- Job: carries the rubber buffer that ends the tilt of a heavy work table. One stands at each side, for each end of the movement.
- Place: on a level machined ledge, against an upright machined face. The ledge reaches about 76 mm out from that face.
- Threads in the upright face: two M8, 24 mm apart, 15 mm above the ledge, 20 mm deep.
- Buffer: 40 mm across, with an M10 stud 12 mm long. It sits facing up, 30 mm above the ledge and 23 mm out from the upright face, midway between the threads.
- Load: straight down on the buffer. The drive's peak of 4,000 N m and the load's 1,880 N m act at 108 mm, which makes 54 kN.
- It must be replaceable with the table in place.
- 200 a year.

54 kN across two M8 screws would shear them, so the load must go down into the ledge. The stop is therefore a solid block that stands on it, 50 mm wide and 30 mm high, milled from C45 bar. Under the buffer, at the height of the screw holes, the steel sees 54,000 / 614 mm² = 88 MPa.

The screws only keep the block in place. They run the whole way through it, 76 mm out from the upright face, in 9 mm holes. The 0.5 mm of play round an M8 lets the block settle on the ledge before they are tightened. Their heads are sunk 10 mm into the front, where a key reaches them with the table in place.

The buffer's M10 thread is 15 mm deep and goes in from above, between the two screw holes. With those 24 mm apart, 2.5 mm of steel remains on each side of it.

The part in CadQuery (millimetres):

```python
"""Tilt stop. y is up and z runs out from the upright face; the origin lies on that face, midway between its two threads, 15 above the ledge."""

import cadquery as cq

PITCH = {3: 0.5, 4: 0.7, 5: 0.8, 6: 1, 8: 1.25, 10: 1.5, 12: 1.75, 16: 2}
CLEAR = {3: 3.4, 4: 4.5, 5: 5.5, 6: 6.6, 8: 9, 10: 11, 12: 13.5, 16: 17.5}
TAP_DRILL = {3: 2.5, 4: 3.3, 5: 4.2, 6: 5, 8: 6.8, 10: 8.5, 12: 10.2, 16: 14}

stud, stud_l = 10, 12

STOP, STOP_BUFFER = (50, 30, 76), (0, 15, 23)
STOP_SCREWS = [(-12, 0), (12, 0)]

# block with counterbored screw holes
piece = (
    cq.Workplane("XY")
    .box(*STOP, centered=(True, True, False))
    .faces(">Z")
    .workplane(origin=(0, 0, 0))
    .pushPoints(STOP_SCREWS)
    .cboreHole(CLEAR[8], 15, 10)
)

# buffer tap, with its drill point
depth = stud_l + 2 * PITCH[stud]
core, end = TAP_DRILL[stud], -depth - 2 * PITCH[stud]
buffer_tap = (
    cq.Workplane("XY", origin=STOP_BUFFER)
    .polyline([
        (0, 0),
        (stud / 2, 0),
        (stud / 2, -depth),
        (core / 2, -depth),
        (core / 2, end),
        (0, end - 0.3 * core),
    ])
    .close()
    .revolve(360, (0, 0, 0), (0, 1, 0))
)

result = piece.cut(buffer_tap)
```
